A microscope's upper stage plate slides fore and aft on a lower one. Both are cast aluminium and must not rub on each other. One of these parts lies on each side, travels with the upper plate, and must suit either side. Depths count from the flat roof of the upper plate's groove, widths from the centre line.

- Lower plate: its top is at 1 mm depth and 55.4 mm half wide, with flanks undercut at 60 degrees.
- Upper plate: parallel flanks, 8 mm deep, starting at 58.5 mm on the right and 58.7 mm on the left. It is 143 mm long.
- Both plates are flat from 53 mm outward.
- Play is taken up on the left by four M3 set screws, square to the flank at 3 mm depth, 18 and 54 mm either side of the middle.
- Travel: 35 mm forward and 15 mm back from flush front edges.
- Load: a 10 N hand on the stage.
- Oil, ethanol.
- 6,000 a year.

Brass on aluminium slides under grease where two aluminium castings would gall, so this strip fills both gaps between the plates. Its section is an angle. A flank 2.5 mm wide, measured level, lies between the dovetail faces. A 1 mm lip reaches in to 53 mm and carries the upper plate.

The lip bears on 55.4 - 53 = 2.4 mm of the lower plate. With the stage fully forward, 106 mm of the 140 mm length is still supported.

On the left the same strip has 0.2 mm of room and works as the gib. Four drilled dimples take the screws' tips, which press it inward and carry it along with the plate. The flank is 2.5 x sin 60° = 2.2 mm thick, and the dimples go 1.5 mm deep at the point. On the right the strip is bonded in and the dimples stay empty.

The section is constant, so the strip is sawn from drawn brass and only the dimples are added.

The part in CadQuery (millimetres):

```python
"""Way strip. Brass, so that the plates don't run on each other. The right one is bonded in, the left one is the gib.
Drawn in place on the right; z = 0 is the stage's top face, 9 above the roof of the groove"""

from math import radians, tan
import cadquery as cq

GIB_W = 2.5
GIB_SCREW_DEEP = 3
DIMPLE = 0.5
FLANK = tan(radians(30))
STAGE_T = 17
WAY_Z = -9
LOWER_TOP = -10
WAY_HALF = 58.5
LOWER_HALF = WAY_HALF - GIB_W - (WAY_Z - LOWER_TOP) * FLANK


def dimple(at):
    """The tip of a gib screw centres in the drill's point."""
    d, point = 3.2, 0.96
    # local y runs into the strip, square to its flank
    plane = cq.Plane(origin=at, xDir=(FLANK, 0, 1), normal=(0, -1, 0))
    return (
        cq.Workplane(plane)
        .polyline([(0, -1), (d / 2, -1), (d / 2, DIMPLE), (0, DIMPLE + point)])
        .close()
        .revolve(360, (0, 0, 0), (0, 1, 0))
    )


WAY_STRIP_L, WAY_LAND = 140, 53
WAY_STRIP_PLAN = [(WAY_LAND, WAY_Z), (WAY_LAND, LOWER_TOP), (LOWER_HALF, LOWER_TOP),
                  *[(WAY_HALF - (STAGE_T + WAY_Z) * FLANK - less, -STAGE_T) for less in (GIB_W, 0)], (WAY_HALF, WAY_Z)]
WAY_DIMPLES = [(WAY_HALF - GIB_SCREW_DEEP * FLANK, (k - 1.5) * 36, WAY_Z - GIB_SCREW_DEEP) for k in range(4)]

strip = cq.Workplane("XZ").polyline(WAY_STRIP_PLAN).close().extrude(WAY_STRIP_L / 2, both=True)
for at in WAY_DIMPLES:
    strip = strip.cut(dimple(at))

result = strip
```
